A lampshade's wire frame hangs on a flat steel ring that is clamped on the lampholder. Four of these parts connect that ring to the frame. Datum: the lamp's axis and the ring's underside.

- Ring: 41 mm bore, 68 mm outside.
- Just under the ring, the holder has a 46 mm shoulder.
- Above the ring, fingers must turn a 54 mm clamping nut, and a 60 mm bulb stands on the axis.
- Frame corner: an upright 3 mm wire, 106.2 mm from the axis. The frame's top ring begins 178 mm above the datum.
- Load at the frame corner: 7.5 N down when the shade is pressed evenly, and up to 22.5 N when a hand presses on this corner.
- It should cast little shadow, and is painted after joining.
- 6,000 a year.

A thin wire casts the least shadow and can be welded at both ends. It is 4 mm S235 steel, bent on a form.

The inner end starts 25 mm from the axis, 2 mm outside the holder's shoulder, and lies flat under the ring for 9 mm of weld. It turns up 42 mm from the axis, which leaves about 14 mm beside the clamping nut for fingers. From there it slopes out to the frame and ends in a 15 mm upright lap against the corner wire, 2.5 mm below the top ring. The bends have a 6 mm centre-line radius, so the inside radius is one wire diameter.

The load acts 72 mm outside the ring's edge, and the wire's section modulus is 6.28 mm³. At 7.5 N the stress is 86 MPa. At 22.5 N it is 258 MPa, above S235's yield. The frame resists turning at the lap and should lower this, so the corner load must be tested.

The model, in CadQuery:

```python
"""Stay. The lamp's axis is x = y = 0; z = 0 is the middle of the frame's bottom wire, 44.5 mm below the ring's underside."""

from math import atan2, cos, hypot, pi, sin, tan
import cadquery as cq

TUBE_L = 343
TUBE_Z = 10
COUPLING_H = 13
BEAD_H = 5.5
SHADE_Z, SHADE_H = 380, 224
SHADE_TOP = 87
SHADE_CUT = 0.7  # a wide panel's share of the shade's width
WIRE = 3
STAY_WIRE, STAY_BEND_R, STAY_START, STAY_KNEE, STAY_LAP = 4, 6, 25, 42, 16
LOCKNUT_T = 5
LOCKNUT_UP = 11
CAP_H = 34
SHOULDER_T = 3
COUPLING_Z = TUBE_Z + TUBE_L
NECK_Z = COUPLING_Z + COUPLING_H
CAP_Z = NECK_Z + BEAD_H + LOCKNUT_UP + LOCKNUT_T
HOLDER_Z = CAP_Z + CAP_H
FITTER_Z = HOLDER_Z + SHOULDER_T
RIB_OUT = hypot(1, SHADE_CUT)


def stay_path():
    """From under the fitter up to a lap along the top of a rib."""
    z = FITTER_Z - SHADE_Z - STAY_WIRE / 2
    lap_x = RIB_OUT * SHADE_TOP - (WIRE + STAY_WIRE) / 2
    lap_top = SHADE_H - STAY_WIRE
    lap_z = lap_top - STAY_LAP
    slope = atan2(lap_z - z, lap_x - STAY_KNEE)
    # from each corner to the ends of its bend
    knee = STAY_BEND_R * tan(slope / 2)
    bend = STAY_BEND_R * tan((pi / 2 - slope) / 2)
    return (
        cq.Workplane("XZ")
        .moveTo(STAY_START, z)
        .lineTo(STAY_KNEE - knee, z)
        .tangentArcPoint((STAY_KNEE + knee * cos(slope), z + knee * sin(slope)), relative=False)
        .lineTo(lap_x - bend * cos(slope), lap_z - bend * sin(slope))
        .tangentArcPoint((lap_x, lap_z + bend), relative=False)
        .lineTo(lap_x, lap_top)
        .wire()
    )


path = stay_path()
d = STAY_WIRE

result = (
    cq.Workplane("YZ", origin=(STAY_START, 0, FITTER_Z - SHADE_Z - STAY_WIRE / 2))
    .circle(d / 2)
    .sweep(path)
)
```
